A toothed belt steers all the wheels of a robot. This roller presses on the belt's smooth back to keep it tight, and turns on a fixed upright axle.

Heights are above the base plate:
- Belt: 115 mm wide, its middle at 72.3 mm, wrapped 115 degrees round the roller. It must not climb off.
- Axle: a foot 170 mm across and 20 mm high, then two 6310 ball bearings (110 mm outside, 27 mm wide) with undersides at 26.3 and 106.3 mm.
- A second belt crosses overhead, its lower edge at 148 mm.
- Belt pull: up to 21.6 kN, so about 36 kN on the roller.
- The whole idler is lifted in and out by hand.

One is needed a year.

The belt's pull sets the bearings' share: the lower one takes about 21 kN, the upper 15 kN. A 190 mm drum leaves 40 mm of wall round them, ample for aluminium. In 6061 the roller weighs about 7 kg. Steel would make it 20 kg, and the bearings and axle are lifted in with it. For a single piece, turning from bar needs no tooling.

The drum is 122 mm long between its flanges, 3.5 mm more than the belt at each edge. The flanges, 236 mm across, keep the belt on.

The belt runs so low that the roller must reach down round the axle's foot. A hollow in its underside, 174 mm across and 16 mm deep, clears the foot by 2 mm at the side and 2.3 mm above. The top stays 10 mm under the second belt.

Both bearing seats are 0.04 mm under size, a heavy press, because the outer rings turn under load and aluminium gives.

The model, in build123d:

```python
"""Steering idler. z = 0 is its underside, 6.3 mm above the base plate."""

import math
from build123d import *

PLATE_Z = 672
PLATE_T = 12.7
PLATE_TOP = PLATE_Z + PLATE_T
SPROCKET_Z = 691
SPROCKET_H = 132
STEER_IDLER_D = (190, 236, 5)
STEER_IDLER_SEATS = ("6310", 20, 100)
STEER_FOOT = (170, 20)
BEARINGS = {"32019": (95, 145, 32), "32018": (90, 140, 32), "3008": (40, 68, 21), "3307": (35, 80, 34.9), "6011": (55, 90, 18), "6208": (40, 80, 18), "6310": (50, 110, 27)}
PRESS = 0.02
HEAVY_PRESS = 0.04


def broken(points):
    """Corners (r, z) of a half section; a third number is the chamfer at that corner."""
    out = []
    for before, here, after in zip(points[-1:] + points, points, points[1:] + points[:1]):
        for other in (before, after) if len(here) > 2 else ():
            f = here[2] / math.dist(here[:2], other[:2])
            out.append((here[0] + f * (other[0] - here[0]), here[1] + f * (other[1] - here[1])))
        out += [here] * (len(here) == 2)
    return out


def outline(points, plane=Plane.XY, radius=0):
    with BuildSketch(plane) as sketch:
        area = sum(a[0] * b[1] - a[1] * b[0] for a, b in zip(points, points[1:] + points[:1]))
        Polygon(*(points if area > 0 else points[::-1]), align=None)
        if radius:
            fillet(sketch.vertices(), radius)
    return sketch.sketch


def half_section(points):
    return outline(broken(points), Plane.XZ)


def pressed(section, shafts=(), bores=(), by=PRESS):
    """The half section with the interference of its bearing seats, which are named by their diameters."""
    shift = {**{d / 2: by / 2 for d in shafts}, **{d / 2: -by / 2 for d in bores}}
    return [(r + shift.get(r, 0), *rest) for r, *rest in section]


def idler_section(sizes, height, seats, recess=()):
    """recess: the corners of the hollow that clears the axle's foot."""
    (drum, flange, t), (number, low, high) = sizes, seats
    _, seat, width = BEARINGS[number]
    mouth, shoulder = recess or [(seat / 2, 0, 1)], seat / 2 - width / 4
    return pressed([*mouth, (flange / 2, 0, 0.5), (flange / 2, t), (drum / 2, t), (drum / 2, height - t), (flange / 2, height - t), (flange / 2, height, 0.5),
                    (seat / 2, height, 1), (seat / 2, high), (shoulder, high), (shoulder, low + width), (seat / 2, low + width)], bores=(seat,), by=HEAVY_PRESS)


def steering_idler_section():
    r, depth = STEER_FOOT[0] / 2 + 2, PLATE_TOP + STEER_FOOT[1] + 2.3 - SPROCKET_Z
    return idler_section(STEER_IDLER_D, SPROCKET_H, STEER_IDLER_SEATS, [(BEARINGS[STEER_IDLER_SEATS[0]][1] / 2, depth, 1), (r, depth), (r, 0, 0.5)])


section = steering_idler_section()

with BuildPart() as piece:
    revolve(half_section(section), Axis.Z)

result = piece.part
```
